On the left post of a wheelchair's back, this part holds the armrest's pivot and stops the armrest both level and raised. The datum is the pivot axis; widths run outward from the post's outer side.

- Post: aluminium, front face 13 mm behind the axis.
- Pivot sleeve: 18 mm across where it slides in this part, inboard of the post's outer side.
- Armrest knuckle: 20 mm thick, turning between 0 and 25 mm out. Its boss has a radius of 14.4 mm.
- Level, the knuckle's lower shoulder lies 34 degrees forward of straight down the post and reaches 27 mm from the axis. Raised, its other shoulder lies 30 degrees to the rear of that line.
- A bracket's inner face stands 25 mm out.
- Load: a rider pushing himself up, 780 N at 160 mm from the axis.
- 500 a year.

The rider's push makes 125 N m about the pivot, and the stop takes it only 21 mm from the axis, so it sees about 5,900 N. A block welded on would have a softened seam right at its root. I mill plate and stop in one from 6061-T6 bar.

The stop fills the space between the two shoulders. Its flat ends follow their angles, so each shoulder lies flat on its face. The level one bears over 12 x 20 mm, at 25 MPa. The inside is bored to a 15 mm radius, 0.6 clear of the boss. The block is 25 mm long, so it reaches the bracket and can be welded to it there.

The plate is 8 mm thick and flush with the post's side. Its foot runs 79 mm along the post's front for the weld, most of it below the pivot. The 18.1 mm hole is reamed in line with the bracket's after welding.

The part in build123d (millimetres):

```python
"""Left arm plate."""

import math
from build123d import *

POST_H = 45
ARM_PIVOT = (152, -35.5)
ARM_PLATE_T = 8
ARM_STOP_R, ARM_STOP_FACES, ARM_STOP_BACK = (15, 27), (150, 214), -34  # the block that the armrest bears on, up and level
ARM_ROOT_U, ARM_EYE_R, ARM_GAP = (-62, 17), 17, 25  # the plate's foot on the post, its eye, and the fork's width
ARM_COLLAR_D = 18


def polar(radius, angle, centre=(0, 0)):
    return centre[0] + radius * math.cos(math.radians(angle)), centre[1] + radius * math.sin(math.radians(angle))


def rounded_path(corners, radii, closed):
    """Lines through the corners, joined by arcs of the radii."""
    stops = []
    for k, (corner, radius) in enumerate(zip(corners, radii)):
        if not radius:
            stops.append((corner, None, corner))
            continue
        back, on = (corners[k - 1] - corner).normalized(), (corners[(k + 1) % len(corners)] - corner).normalized()
        half = math.radians(back.get_angle(on)) / 2
        reach = radius / math.tan(half)
        stops.append((corner + back * reach, corner + (back + on).normalized() * (radius / math.sin(half) - radius), corner + on * reach))
    edges = []
    for (start, middle, end), after in zip(stops, stops[1:] + [stops[0] if closed else None]):
        if middle is not None:
            edges.append(Edge.make_three_point_arc(start, middle, end))
        if after and (after[0] - end).length > 1e-5:
            edges.append(Edge.make_line(end, after[0]))
    return Wire(edges)


def outline(*corners):
    """A face from corners (x, y) or (x, y, radius)."""
    if sum(a[0] * b[1] - a[1] * b[0] for a, b in zip(corners, corners[1:] + corners[:1])) < 0:
        corners = corners[::-1]
    return Face(rounded_path([Vector(*c[:2]) for c in corners], [c[2] if len(c) > 2 else 0 for c in corners], True))


def holes(diameter, points, mode=Mode.SUBTRACT):
    """Circles in the open sketch."""
    with Locations(*points):
        Circle(diameter / 2, mode=mode)


ARM_ROOT_V = -ARM_PIVOT[1] - POST_H / 2


def make_right_arm_plate():
    """Stands on the post's front, flush with its side. The stop is one with it; the knuckle's shoulders lie flat on its two ends."""
    (inner, outer), (up, level), (rear, front) = ARM_STOP_R, ARM_STOP_FACES, ARM_ROOT_U
    heel = (ARM_STOP_BACK, -4, 6)
    with BuildPart() as plate:
        with BuildSketch():
            add(outline((front, ARM_ROOT_V), (rear, ARM_ROOT_V), (rear, ARM_ROOT_V - 4, 3), (ARM_STOP_BACK + 8, -ARM_EYE_R, 10), (front, -ARM_EYE_R, ARM_EYE_R - 1)))
            holes(ARM_COLLAR_D + 0.1, [(0, 0)])
        extrude(amount=-ARM_PLATE_T)
        with BuildSketch():
            add(outline((0, 0), polar(ARM_ROOT_V / math.sin(math.radians(up)), up), (ARM_STOP_BACK, ARM_ROOT_V), heel, polar(outer, level)))
            Circle(inner, mode=Mode.SUBTRACT)
        extrude(amount=ARM_GAP)
    return plate.part


result = mirror(make_right_arm_plate(), Plane.YZ)
```
